- Encloses the drives and 220 V wiring on a robot's outer arm. Indoors, 300 a year.
- Datum: elbow axis at x 0; z = 0 on the ledge that it stands on.
- Ledge lip, 3 high: R38.7 about (-300, 0), R23.2 about (-84, ±23).
- M3 posts: tops at z 164 at (-262, ±26), and at z 179.5 at (-158, ±26).
- Inside: motors to z 154 at x -232 and z 150 at x -185; cable loops to z 162 near the rear.
- Tool shaft at x -300 rises to z 215 with a 30 mm nut on its end.
- The inner arm sweeps over at z 230; a 93 mm column flange turns about the elbow axis.
- On top: a connector panel, 86 x 60 and 36 deep over its connectors, screws at (-158, ±26) and (-88, ±26), connectors filling 68 x 40 below it. The cover must lift off with the panel still wired.

A closed, curved shell with screw seats inside suits injection moulding, even at 300 a year: a thermoformed shell would need the seats glued in. With 220 V inside, the ABS is of flame class V0.

The wall is 2.5 mm thick and its sides are drafted 0.6°. All openings are sunk from above and the bosses inside point down, so two mould halves that part at the rim are enough.

The roof lies at z 182, above the cable loops, and falls toward the nose. Only the tool shaft needs more height, so a turret rises there to z 215, 15 mm under the inner arm. Its 33 mm hole clears the nut by 1.5 mm.

The rear ends at x -58, 11.5 mm from the column's flange; the column hides the gate's scar. Two recessed screws hold the front; the panel's front screws hold the rest. A 72 x 42 mm window lets the wired panel through on edge.

The model, in CadQuery:

```python
"""Cover. The ledge lies at z 34 here, so every height is 34 more than in the brief."""

import math
import cadquery as cq

LINK = 300  # elbow axis to the tool shaft
CLEAR = {3: 3.4, 4: 4.5, 5: 5.5, 8: 9}


def both(*places):
    """Each place, and its twin across the middle plane."""
    return [(x, side * y) for x, y in places for side in (-1, 1)]


QUILL_X = -LINK
SEAM_Z = 34
NOSE_R = 41.5
COVER_CORNER = (-84, 23, 26)
COVER_WALL = 2.5
COVER_DRAFT = 0.6
COVER_BLEND = 4
ROOF_Z = 216
ROOF = [(-346, 126), (-331, 151), (-321, 167), (-304, 185), (-282, 198), (-254, 208), (-230, 212.5), (-205, 215), (-175, ROOF_Z)]
WALL_TOP = [(-343, 119), (-333, 134), (-318, 155), (-297, 175), (-271, 189), (-239, 200), (-204, 207), (-166, 210.5), (-120, 211.5), (-55, 211.5)]
BAND = [(-343, 6), (-320, 7), (-290, 8), (-240, 9), (-200, 8), (-160, 5.5), (-110, 4.5), (-55, 4.5)]
TURRET_Z, TURRET_TOP_R, TURRET_LEAN, TURRET_ROOT_Z, TURRET_HOLE, TURRET_BLEND = 249, 20.5, 6, 135, 33, 5
POSTS, RECESS_D, RECESS_Z = both((-262, 26)), 7.5, 200.5
USER_PANEL_X = -123
USER_FRONT_HOLES, USER_REAR_HOLES = both((USER_PANEL_X - 35, 26)), both((USER_PANEL_X + 35, 26))
WINDOW_X, WINDOW_L, WINDOW_W, WINDOW_CORNER = -127, 72, 42, 4  # the wired panel passes through it on edge, and the cover lifts off
INSERT_D, INSERT_L, INSERT_BOSS_D = 4, 4, 8


def level(z):
    return cq.Workplane("XY", origin=(0, 0, z))


def cones(z, places, bottom_r, top_r, height):
    """Upright cones that stand at height z."""
    cone = cq.Solid.makeCone(bottom_r, top_r, height)
    return level(z).pushPoints(places).eachpoint(lambda loc: cone.moved(loc))


def curve_through(rows):
    """The smooth curve through rows (x, value), as a function of x."""
    spline = cq.Edge.makeSpline([cq.Vector(x, value) for x, value in rows])
    points = [spline.positionAt(k / 300) for k in range(301)]
    xs = [p.x for p in points]

    def value(x):
        k = min(max(sum(px <= x for px in xs), 1), 300)
        a, b = points[k - 1], points[k]
        return b.y if x > xs[-1] else a.y + (b.y - a.y) * (x - a.x) / (b.x - a.x)
    return value


def cover_stations():
    """Places along the far half of the cover's plan, from nose to tail: x, y and the way that points out."""
    cx, cy, r = COVER_CORNER
    side = math.atan2(cy, cx - QUILL_X) + math.acos((NOSE_R - r) / math.hypot(cx - QUILL_X, cy))
    u, v = math.cos(side), math.sin(side)
    a, b = cq.Vector(QUILL_X + NOSE_R * u, NOSE_R * v), cq.Vector(cx + r * u, cy + r * v)
    nose = [(QUILL_X + NOSE_R * math.cos(t), NOSE_R * math.sin(t), math.cos(t), math.sin(t)) for t in (math.pi + (side - math.pi) * k / 10 for k in range(10))]
    flank = [(a.x + (b.x - a.x) * k / 24, a.y + (b.y - a.y) * k / 24, u, v) for k in range(24)]
    corner = [(cx + r * math.cos(t), cy + r * math.sin(t), math.cos(t), math.sin(t)) for t in (side * (1 - k / 8) for k in range(8))]
    return nose + flank + corner + [(cx + r, cy * (1 - k / 4), 1, 0) for k in range(5)]


def cover_body(wall=0):
    """The cover as a solid, or with wall the room inside it."""
    roof_at, wall_top_at, band_at = curve_through(ROOF), curve_through(WALL_TOP), curve_through(BAND)
    stations, draft = cover_stations(), math.tan(math.radians(COVER_DRAFT))
    run, rings = [0], []
    for a, b in zip(stations, stations[1:]):
        run.append(run[-1] + math.dist(a[:2], b[:2]))
    for x, y, u, v in stations:  # each station: the rim, the top of the wall, the band run out past the roof, and a lid above
        top, band = wall_top_at(x), band_at(x)
        lean = (top - SEAM_Z) * draft
        rise = roof_at(x - u * (lean + band)) - top
        top -= wall * math.tan(math.atan2(band, rise) / 2)
        levels = [(wall, SEAM_Z), (wall + lean, top), (wall + lean + 1.5 * band, top + 1.5 * rise), (wall + lean + 1.5 * band, TURRET_Z)]
        rings.append([(x - u * inset, y - v * inset, z) for inset, z in levels])
    edges = [
        [
            cq.Edge.makeSpline(
                [cq.Vector(x, side * y, z) for x, y, z in points],
                tangents=[cq.Vector(0, side, 0), cq.Vector(0, -side, 0)],
                parameters=run,
                scale=False,
            )
            for side in (1, -1)
        ]
        for points in zip(*rings)
    ]
    ends = [cq.Face.makeFromWires(cq.Wire.assembleEdges(pair)) for pair in (edges[0], edges[-1])]
    sides = [cq.Face.makeRuledSurface(a[k], b[k]) for a, b in zip(edges, edges[1:]) for k in (0, 1)]
    walls = cq.Solid.makeSolid(cq.Shell.makeShell(ends + sides))

    arch = cq.Edge.makeSpline([cq.Vector(x, z) for x, z in ROOF], tangents=[cq.Vector(3, 5), cq.Vector(1, 0)])
    roof = []
    for k in range(17):
        p, t = arch.positionAt(k / 16), arch.tangentAt(k / 16)
        roof.append((p.x + t.y * wall, p.y - t.x * wall))
    flare = (TURRET_Z - TURRET_ROOT_Z) * math.tan(math.radians(TURRET_LEAN))
    turret = cq.Solid.makeCone(
        TURRET_TOP_R + flare - wall,
        TURRET_TOP_R - wall * (1 - flare / (TURRET_Z - TURRET_ROOT_Z)),
        TURRET_Z - TURRET_ROOT_Z - wall,
    ).moved(cq.Location((QUILL_X, 0, TURRET_ROOT_Z), (0, 0, 180)))

    def blended(edge):
        box = edge.BoundingBox()
        return box.zmin > 100 and box.xlen > 20 and box.ylen > 20

    body = (
        cq.Workplane("XZ")
        .spline(roof, tangents=[arch.tangentAt(0), arch.tangentAt(1)])
        .lineTo(0, ROOF_Z - wall)
        .lineTo(0, 0)
        .lineTo(ROOF[0][0] - 1, 0)
        .close()
        .extrude(60, both=True)
        .intersect(walls)
    )
    body = body.edges().filter(blended).fillet(COVER_BLEND - wall)
    body = body.union(turret)
    body = body.faces("%CONE").edges("%BSPLINE").fillet(TURRET_BLEND + wall)
    if not wall:
        body = body.edges(">Z").fillet(1.5)
    return body


def cover_bosses():
    """What stands inside the cover: seats on the two front posts, and bosses for the inserts."""
    seats = cones(RECESS_Z - COVER_WALL, POSTS, RECESS_D / 2 + 2, RECESS_D / 2 + 2.5, 16)
    return seats.union(cones(ROOF_Z - INSERT_L - 4, USER_REAR_HOLES, INSERT_BOSS_D / 2, INSERT_BOSS_D / 2 + 0.2, 8))


def cover_openings():
    """What is sunk into the cover from above: screw recesses, holes and the window under the connector panel."""
    recesses = cones(RECESS_Z, POSTS, RECESS_D / 2, RECESS_D / 2 + 0.4, 14)
    screws = level(RECESS_Z - 2 * COVER_WALL).pushPoints(POSTS).circle(CLEAR[3] / 2).extrude(2 * COVER_WALL)
    turret = level(TURRET_Z - 2 * COVER_WALL).center(QUILL_X, 0).circle(TURRET_HOLE / 2).extrude(4 * COVER_WALL)
    inserts = level(ROOF_Z - INSERT_L - 2).pushPoints(USER_REAR_HOLES).circle(INSERT_D / 2).extrude(2 * (INSERT_L + 2))
    window = (
        level(ROOF_Z - 2 * COVER_WALL)
        .center(WINDOW_X, 0)
        .rect(WINDOW_L, WINDOW_W)
        .extrude(4 * COVER_WALL)
        .edges("|Z")
        .fillet(WINDOW_CORNER)
    )
    front = level(ROOF_Z - 2 * COVER_WALL).pushPoints(USER_FRONT_HOLES).circle(CLEAR[3] / 2).extrude(4 * COVER_WALL)
    return recesses.union(screws).union(turret).union(inserts).union(window).union(front)


outer, room = cover_body(), cover_body(COVER_WALL).cut(cover_bosses())
rim, mouth = outer.faces("<Z").val(), room.faces("<Z").val()
outside, inside = outer.faces("not <Z").vals(), room.faces("not <Z").vals()
ledge = cq.Face.makeFromWires(rim.outerWire(), [mouth.outerWire()])
cover = cq.Workplane(obj=cq.Solid.makeSolid(cq.Shell.makeShell([*outside, ledge, *inside])))  # outside and inside, closed by the rim

result = cover.cut(cover_openings())
```
